A rubber track is tightened by an M12 screw that pushes its front wheel forward. This part anchors the screw to the frame.
- It stands on the flat top of a 50 mm square frame tube, which is the datum.
- The screw runs along the tube, 20 mm above it. Its head turns against one face of the part and a pair of nuts against the other, both 18 mm across flats.
- The screw's other end sits in a welded piece that may be a millimetre out of line.
- Worst push along the screw: 3 kN.
- When the track sags, two rows of rubber guide lugs come down on either side. More than 28 mm above the tube, stay within 14 mm of the centre line.
- Mud and water; 200 a year.

The push acts 20 mm above the weld, so the foot is what counts: 3,000 × 20 = 60 N·m. A flat bar 25 mm wide and 12 thick has a section modulus of 600 mm³, which gives 100 MPa in S235, less than half of yield.

At 25 mm wide, the bar also passes between the rubber guide lugs with its full width, so it needs no shaping. It is sawn 34 mm high, which leaves 7 mm of steel above the hole.

The hole is 14 mm for the M12 screw. Its 2 mm of play gives the screw its millimetre each way, to find its own line when the weldments are slightly out. The bearing faces of head and nuts are about 16.6 mm across, so with the screw centred they bear on a ring 1.3 mm wide, about 62 mm², at 48 MPa. With the screw a millimetre off centre, 8.3 - 1 - 7 = 0.3 mm is left at the ring's narrowest, so they still bear all round. A 15 mm hole would be too large: the ring would be 0.8 mm wide, about 40 mm² at 75 MPa, and with the screw a millimetre off, head and nuts would fall 0.2 mm short of the hole's edge on one side. The push would then bear hardest on the thin ends of the ring beside that gap, where it could dent the steel. One saw cut and one drilled hole finish the piece before it is welded on.

The part in CadQuery (millimetres):

```python
"""Screw lug."""

import cadquery as cq

TUBE = 50
SPINE_Z = 175
HANGER_Z = SPINE_Z + TUBE / 2
TENSION_BAR_W = 25
BAR_T = 12
TENSION_Z = 220
TENSION_LUG_TOP = 234
SCREW_LUG_HOLE = 14  # head and nuts bear all round, even with the screw 1 off centre


def lug(width, height, hole_z, hole):
    return (
        cq.Workplane("XY")
        .box(BAR_T, width, height, centered=(True, True, False))
        .faces(">X")
        .workplane(origin=(0, 0, hole_z))
        .hole(hole)
    )


def make_screw_lug():
    return lug(TENSION_BAR_W, TENSION_LUG_TOP - HANGER_Z, TENSION_Z - HANGER_Z, SCREW_LUG_HOLE)


result = make_screw_lug()
```
